- Encloses the plugs and a small battery board at the back of a robot's base, near the floor, against dust and splashes.
- Datum: the middle of the outer panel, x across, y down.
- Four M6 pillars at x ±200, y ±62 mm hold the panel's inner face 75 mm from a back plate of 444 × 180 mm. A foam strip 10 mm wide and 3 mm thick on that plate should be squeezed by a third.
- Two connector housings at x −95, y ±35 mm, each with a 112 × 35 mm opening and four M4 screws at ±65, ±16 mm.
- Circuit board centred at x 110 mm, on four 4.2 mm press-in standoffs at ±49, ±34 mm.
- M6 earth stud at x 20, y −55 mm.
- Must lift off as one piece; 400 a year.

A five-sided tray leaves everything mounted on one panel and comes off with four screws. It is laser-cut from 2 mm DC01 in one blank, with every opening in it, then bent up on four sides and powder-coated. A circle of 12 mm round the earth stud's hole must be masked on the outer face, where the stud's 11 mm toothed washer bears. Otherwise the coating could insulate the tray from its earth.

The tray measures 440 × 176 mm, so its rim lands on the foam strip 2 mm inside the back plate's edge. Its depth settles the seal. With the pillars at 75 mm and the panel 2 mm thick, the back plate lies 77 mm from the panel's outer face. Sides 75 mm deep leave 2 mm for the 3 mm strip, which is the third asked for. The pillars take the screws' force, so the strip can't be over-squeezed.

Bends have a 2 mm inside radius, equal to the sheet. The sides stop short of each other at the corners, and these seams are caulked after coating. The standoff holes are reamed for their press fit.

The model, in build123d:

```python
"""Connector box. A tray: its back panel lies on z = 0, and its four sides are bent up."""

import math
from build123d import *

WAY = {"+X": Vector(1, 0, 0), "-X": Vector(-1, 0, 0), "+Y": Vector(0, 1, 0), "-Y": Vector(0, -1, 0), "+Z": Vector(0, 0, 1), "-Z": Vector(0, 0, -1)}


def corners(u, v, radius=0, centre=(0, 0)):
    return [(centre[0] + a * u, centre[1] + b * v, radius) for a, b in ((-1, -1), (1, -1), (1, 1), (-1, 1))]


CLEAR = {3: 3.4, 4: 4.5, 5: 5.5, 6: 6.6, 8: 9, 10: 11, 12: 13.5, 16: 17.5, 20: 22}
BOX_WIDTH, BOX_HEIGHT, BOX_DEPTH, BOX_SHEET = 440, 176, 75, 2
BOX_PILLARS = corners(200, 62)
SOCKETS, SOCKET_CUTOUT, SOCKET_SCREWS = [(-95, 35), (-95, -35)], (112, 35), corners(65, 16)  # size 24 B bulkhead housings
EARTH_STUD = (20, -55)
BOARD_AT = (110, 0)
BOARD_HOLES = corners(49, 34)


def rounded_corners(points):
    """For each corner of an outline: where its arc starts, its middle and its end."""
    flat = [Vector(*point[:2]) for point in points]
    arcs = []
    for before, corner, after, point in zip(flat[-1:] + flat[:-1], flat, flat[1:] + flat[:1], points):
        radius = point[2] if len(point) > 2 else 0
        back, on = (before - corner).normalized(), (after - corner).normalized()
        half = math.radians(back.get_angle(on)) / 2
        reach = radius / math.tan(half)
        arcs.append((corner + back * reach, corner + (back + on).normalized() * (radius / math.sin(half) - radius), corner + on * reach) if radius else (corner, corner, corner))
    return arcs


def outline(points):
    """A sketch of lines and tangent arcs."""
    arcs = rounded_corners(points)
    with BuildSketch() as sketch:
        with BuildLine():
            for (start, middle, end), (following, _, _) in zip(arcs, arcs[1:] + arcs[:1]):
                if (end - start).length > 1e-6:
                    ThreePointArc(start, middle, end)
                if (following - end).length > 1e-6:
                    Line(end, following)
        make_face()
    return sketch.sketch.face()


def view(axis, level):
    return {"X": Plane.YZ.offset(level), "Y": Plane.XZ.offset(-level), "Z": Plane.XY.offset(level)}[axis[-1]]


def slab(axis, points, start, end, draft=0, edge=0):
    """An outline extruded from one level to another, with draft, its far edge rounded."""
    way = WAY["+" + axis] * math.copysign(1, end - start)
    with BuildPart() as part:
        face = view(axis, start) * outline(points)
        extrude(face if face.normal_at().dot(way) > 0 else -face, abs(end - start), taper=draft)
        if edge:
            fillet(part.faces().sort_by(Axis((0, 0, 0), way))[-1].edges(), edge)
    return part.part


BOARD_POSTS = [(BOARD_AT[0] + u, BOARD_AT[1] + v) for u, v, _ in BOARD_HOLES]
SOCKET_HOLES = [(x + u, y + v) for x, y in SOCKETS for u, v, _ in SOCKET_SCREWS]
BOX_BORES = [(CLEAR[6], BOX_PILLARS + [EARTH_STUD]), (CLEAR[4], SOCKET_HOLES), (4.2, BOARD_POSTS)]

# Its corner seams are caulked after coating; they are drawn open
t, bend = BOX_SHEET, 2 * BOX_SHEET
half_u, half_v = BOX_WIDTH / 2, BOX_HEIGHT / 2
with BuildPart() as part:
    for axis, half, across in (("Y", half_u, half_v), ("X", half_v, half_u)):
        section = [(-half, BOX_DEPTH), (-half, 0, bend), (half, 0, bend), (half, BOX_DEPTH), (half - t, BOX_DEPTH), (half - t, t, t), (t - half, t, t), (t - half, BOX_DEPTH)]
        add(slab(axis, section, bend - across, across - bend))
    with BuildSketch():
        with Locations(*SOCKETS):
            Rectangle(*SOCKET_CUTOUT)
        for d, centres in BOX_BORES:
            with Locations(*[centre[:2] for centre in centres]):
                Circle(d / 2)
    extrude(amount=t, mode=Mode.SUBTRACT)

result = part.part
```
